On a picking robot, the arm's square tube stands on the middle of a wide, thin yoke. Two identical pieces, one ahead of the tube and one behind, brace that joint. Heights count from the yoke's top.

- Tube: 25 x 25 x 2 mm, aluminium, upright.
- Yoke: bent aluminium, 3 mm thick, 42 mm deep, 99 wide, held at its two ends 93 mm apart. Its bends have an outer radius of 7 mm, so its top is flat over 85 mm only.
- Load: up to 12 N m sideways at the tube's foot when the arm swings, reversing with every pick.
- Two cables enter the tube at a height of 23 mm, through a rubber grommet 21 mm across. Opposite it is a threading hole that must stay reachable.
- In front, two eyes 12 mm across and 12 long lie in the corner between yoke and front piece, reaching 48.5 mm from the middle. They take the pull of the balance springs.
- The joint is permanent, and as light as possible.
- 100 a year.

Without a brace the yoke's web would bend beside the tube: 12 N m over 93 mm gives 129 N at each end, and 129 × 34 mm / 63 mm³ = 70 MPa. That is too near the yield of alloy softened by welding, with a load that keeps reversing.

An upright plate across the yoke carries the same moment in its own plane. It needs only 2 mm of aluminium 5052, the alloy that welds to both neighbours. It is laser cut flat, welded, and powder coated with the arm.

The shape follows the moment. It is 96 mm wide at the foot, almost the whole yoke, and narrows to the tube's 25 mm at a height of 50. The foot's last 5.5 mm at each end hang over the yoke's bend, with a gap that grows to 2.7 mm, so the weld to the yoke stops where the flat does. The 4 mm of web left beyond it bear only 129 × 4 / 63 = 8 MPa. The outer ends keep a heel 9 mm high, so that the spring eyes have a face to be welded to over nearly their whole length.

A 22 mm hole, 23 mm up, clears the grommet's rim. In front the same hole leaves the threading hole open, so one blank does for both places.

The model, in CadQuery:

```python
"""Gusset. Here z counts from the arm's pivot, 31 below the yoke's top; x = 0 is the tube's middle, and +x points back."""

import cadquery as cq

SHEET = 2
GROMMETS = {16: (12, 21), 20: (15, 25)}
SHOULDER_TOP = 31
GUSSET_HALF, GUSSET_H, GUSSET_HEEL = 48, 50, 9
TUBE = 25
CABLE_HOLE = 16
CABLE_IN_Z = 54


def make_gusset():
    half = [(GUSSET_HALF, SHOULDER_TOP), (GUSSET_HALF, SHOULDER_TOP + GUSSET_HEEL), (TUBE / 2, SHOULDER_TOP + GUSSET_H)]
    return (
        cq.Workplane("YZ", origin=(TUBE / 2, 0, 0))
        .polyline(half + [(-y, z) for y, z in half[::-1]])
        .close()
        .extrude(SHEET)
        .edges("|X and (not <Z)")
        .fillet(3)
        .faces(">X")
        .workplane(origin=(0, 0, CABLE_IN_Z))
        .hole(GROMMETS[CABLE_HOLE][1] + 1)
    )


result = make_gusset()
```
